Cooling air for a robot cart's electrics passes five round openings, 88 mm across and 100 mm apart, in each long side of the bay's wall, and a cover over each row must let the air through, keep out anything thicker than 5 mm and look tidy in a clinic. From the base plate, 0.5 mm below the wall's foot, at mid-length, the openings' centres lie 108 mm up and M4 threads wait 267 mm to either side at 46 and 186 mm; the wall is 660 mm long and 210 mm high, with 50 mm radii at its ends. A plinth is later lowered over the finished wall with 4 mm of room, which the cover and its 2.2 mm screw heads must share; at least a quarter of the area over the openings should be free, and 400 are needed a year.

The plinth's 4 mm of room sets the thickness: 1.21 mm of sheet and a 2.2 mm head leave 0.6 mm, while a 2 mm sheet would foul. Aluminium 5052 doesn't rust at cut edges, and is powder-coated.

A hole of 4.5 mm stops a 5 mm object. In staggered rows 7 mm apart, at 8 mm pitch, the holes free 15.9 / 56 = 28 % of the area. The field is 492 × 144 mm, so it covers all five openings, and nobody has to line single holes up with them.

That makes 1,292 holes a panel. A turret punch with a cluster tool makes several at each stroke, where a laser would pierce every one. The four screw holes are 4.5 mm too, which suits M4, but they stand alone, so a single punch makes them and not the cluster.

The panel is 560 mm long and ends where the wall's corners begin, so it stays flat. The edges of its outer face are broken on the router, because people wipe it.

The model, in FreeCAD:

```python
"""Vent panel."""

import FreeCAD as App
import Part
from FreeCAD import Vector

PLATE_TOP = 150
DECK_TOP = 366
DECK_T = 4.76
DECK_Z = DECK_TOP - DECK_T
BAY_H = DECK_Z - PLATE_TOP
BAY_FRONT = -282
BAY_REAR = 378
BAY_CORNER = 50
BAY_POST_X = (-219, 315)
BAY_SCREW_H = (46, 186)
VENT_X = 48
MESH_T = 1.21
MESH_HOLE = 4.5
MESH_PITCH = 8
MESH_ROW = 7
MESH_ROWS = 21
MESH_COLUMNS = 62
MESH_H = 126
Z = Vector(0, 0, 1)


def outline(points):
    """The closed wire through those corners."""
    return Part.makePolygon([Vector(x, y, 0) for x, y in points + points[:1]])


def mesh_rows(columns):
    """Centres of a staggered field of holes, row by row, about its middle."""
    return [[((i - (columns - 1 - row % 2) / 2) * MESH_PITCH, (row - (MESH_ROWS - 1) / 2) * MESH_ROW) for i in range(columns - row % 2)] for row in range(MESH_ROWS)]


def mesh_field(columns):
    return sum(mesh_rows(columns), [])


VENT_PANEL = (BAY_REAR - BAY_FRONT - 2 * BAY_CORNER, 8, BAY_H - 1)  # length, lower and upper edge
VENT_PANEL_SCREWS = [(x - VENT_X, h) for x in BAY_POST_X for h in BAY_SCREW_H]


def vent_panel_outline():
    length, low, high = VENT_PANEL
    return [(-length / 2, low), (length / 2, low), (length / 2, high), (-length / 2, high)]


holes = [(u, MESH_H + v) for u, v in mesh_field(MESH_COLUMNS)] + VENT_PANEL_SCREWS
rim = outline(vent_panel_outline())
circles = [Part.Wire(Part.makeCircle(MESH_HOLE / 2, Vector(u, v, 0))) for u, v in holes]
face = Part.makeFace([rim] + circles, "Part::FaceMakerBullseye")

result = face.extrude(Z * MESH_T)
Part.show(result)
```
